One core design must serve both inflatable anchors of a gut robot, behind and ahead of its stretching actuator: 20 a year. Datum: the core's rear face, z forward.

Neighbours butt on its faces at z = 0 and 27. Balloon cuffs and actuator seats are 11.6 mm in bore. The cuffs cover z 0 to 2 and 21 to 24.5 on the rear core, 2.5 to 6 and 25 to 27 on the front one. Pegs, 1.46 mm across and 1.5 long, enter at radius 4.3, 0°: at z = 27 on both cores, and at z = 0 on the front one.

On the rear core, four 1.2 mm air lines pass at radius 4.3, at 45, 135, 225 and 315°. Three more come in from radius 4.9, 3 mm behind the core, at 90, 180 and 270°, and join a 2.4 mm channel in a 4.6 mm central bore.

Each balloon has its own 1.2 mm line, bent no tighter than 10 mm radius. It arrives at 0°, on the rear core from radius 4.9, 3 mm behind it, and on the front one from radius 1.35. Pull: 11 N.

The core has to stay round under the balloon and still bend a little, so it is moulded in firm silicone, Shore 50A, 11.56 mm across. Straight passages suit the mould: pins from both ends meet near the middle.

Four 1.5 mm lumens take the air lines, with 0.73 mm of rubber outside them. Between them, four radial slots, 1.5 mm wide and 9 mm deep, open the bore toward the rear face. On the rear core, three slots lead the outer lines inward. On the front core, the fourth lets the balloon's line step out from radius 1.35 to 4.3. On two 10 mm arcs that takes 10.5 mm of length, so a short cross hole would kink it.

That line ends in a fifth lumen, 15 mm deep, which a 1.8 mm side hole opens at z = 14. Both sets of cuffs leave z 6 to 21 free, so the hole suits either anchor. A 2 mm deep hole in the front face takes the peg.

At the slots about 66 mm² remain: 11 N gives 0.17 MPa.

CAD program (CadQuery, mm):

```python
"""Anchor core. Firm core: four lumens for the air lines, the bore, and a fifth lumen that opens under the balloon."""

import cadquery as cq

BOND = 0.04
ANCHOR_L = 26
BORE_D = 4.6
LUMEN_D = 1.5
LUMEN_R = 4.3
PEG_L = 1.5
CHAMBER_D = 11.6
CORE_IN = 2.5
REAR_PLUG_AT = ANCHOR_L + CORE_IN
CORE_D, SPIGOT_L = CHAMBER_D - BOND, 1.5
CORE_L = REAR_PLUG_AT - SPIGOT_L
FEED_SLOT, FEED_AT, VENT_D = 9, 14, 1.8

core = (
    cq.Workplane("XY")
    .circle(CORE_D / 2)
    .circle(BORE_D / 2)
    .polarArray(LUMEN_R, 45, 360, 4)
    .circle(LUMEN_D / 2)
    .extrude(CORE_L)
)
feed = cq.Workplane("XY").center(LUMEN_R, 0).circle(LUMEN_D / 2).extrude(FEED_AT + 1)
core = core.cut(feed)

# On the rear core, three of these slots ease the outer lines into the bore. On the front core, the balloon's line steps out through the fourth, whose end takes the peg at z = 0.
cross_slot = cq.Workplane("XY").slot2D(2 * LUMEN_R + LUMEN_D, LUMEN_D, 90).extrude(FEED_SLOT)
side_slot = (
    cq.Workplane("XY")
    .center(-LUMEN_R / 2, 0)
    .slot2D(LUMEN_R + LUMEN_D, LUMEN_D)
    .extrude(FEED_SLOT)
)
# The feed lumen itself rounds the end of the fourth slot.
feed_slot = (
    cq.Workplane("XY")
    .center(LUMEN_R / 2, 0)
    .rect(LUMEN_R, LUMEN_D)
    .extrude(FEED_SLOT)
)
core = core.cut(cross_slot).cut(side_slot).cut(feed_slot)

peg_hole = (
    cq.Workplane("XY", origin=(LUMEN_R, 0, CORE_L))
    .circle(LUMEN_D / 2)
    .extrude(-(PEG_L + 0.5))
)
vent = (
    cq.Workplane("YZ", origin=(LUMEN_R, 0, FEED_AT))
    .circle(VENT_D / 2)
    .extrude(CORE_D / 2)
)

result = core.cut(peg_hole).cut(vent)
```
